Two parts turn about one axis in a switch drive, at different speeds, and this sleeve keeps them apart. A hand-turned spindle, 11.92 mm in diameter and greased, runs inside it. A cam runs outside it on an oil-filled bronze bush with a 16 mm bore, 20 mm long.

The sleeve is fixed in a 16 mm hole in a steel plate 3.04 mm thick. The bush starts 0.3 mm below the plate. Above the plate, a driver on the spindle passes 3.96 mm from its top face and must not rub on the plate. A clip on the spindle runs just below the sleeve's lower end.

A spring loads the cam sideways with up to 450 N, 15 mm below the plate. The drive sits in a dry box. We need 3,000 a year.

The sleeve is a short cantilever with a bearing on each face. I turn it from S355 bar, drill and ream the bore to 12 mm, and part it off in the same setting, so both running faces share one axis. It is zinc plated.

The outside is 15.92 mm, which gives the bush 0.08 mm of running play. That leaves a wall of just under 2 mm. The spring's 450 N at 15 mm makes 6.75 Nm, and on this tube it comes to about 25 MPa. Pressure on the bush is 450 / (16 x 20) = 1.4 MPa.

Below its collar the sleeve is 23.3 mm long, enough for the plate, the gap and the whole bush. The 25 mm collar rests on the plate and sets the depth for welding. It is 3.66 mm high, so the driver clears it by 0.3 mm. A 0.4 mm chamfer at the lower end leads the bush on.

The part in FreeCAD (millimetres):

```python
"""Sleeve."""

import FreeCAD as App
import Part
from FreeCAD import Vector

PLATE = 3.04
PLAY = 0.3
RUNNING = 0.08
SPINDLE = 12
SLEEVE = 16
SLEEVE_COLLAR = 25
BEARING_LENGTH = 20
DRIVER_Z = 108
SHELF_Z = 101
BEARING_Z = SHELF_Z - PLAY - BEARING_LENGTH
SLEEVE_LENGTH, SLEEVE_HEAD = SHELF_Z + PLATE - BEARING_Z, DRIVER_Z - PLAY - SHELF_Z - PLATE

bottom = Vector(0, 0, -SLEEVE_LENGTH)

sleeve = Part.makeCylinder((SLEEVE - RUNNING) / 2, SLEEVE_LENGTH, bottom)
bottom_edges = [e for e in sleeve.Edges if abs(e.CenterOfMass.z + SLEEVE_LENGTH) < 1e-6]
sleeve = sleeve.makeChamfer(0.4, bottom_edges)
sleeve = sleeve.fuse(Part.makeCylinder(SLEEVE_COLLAR / 2, SLEEVE_HEAD))
sleeve = sleeve.cut(Part.makeCylinder(SPINDLE / 2, SLEEVE_LENGTH + SLEEVE_HEAD, bottom))

result = sleeve.removeSplitter()
Part.show(result)
```
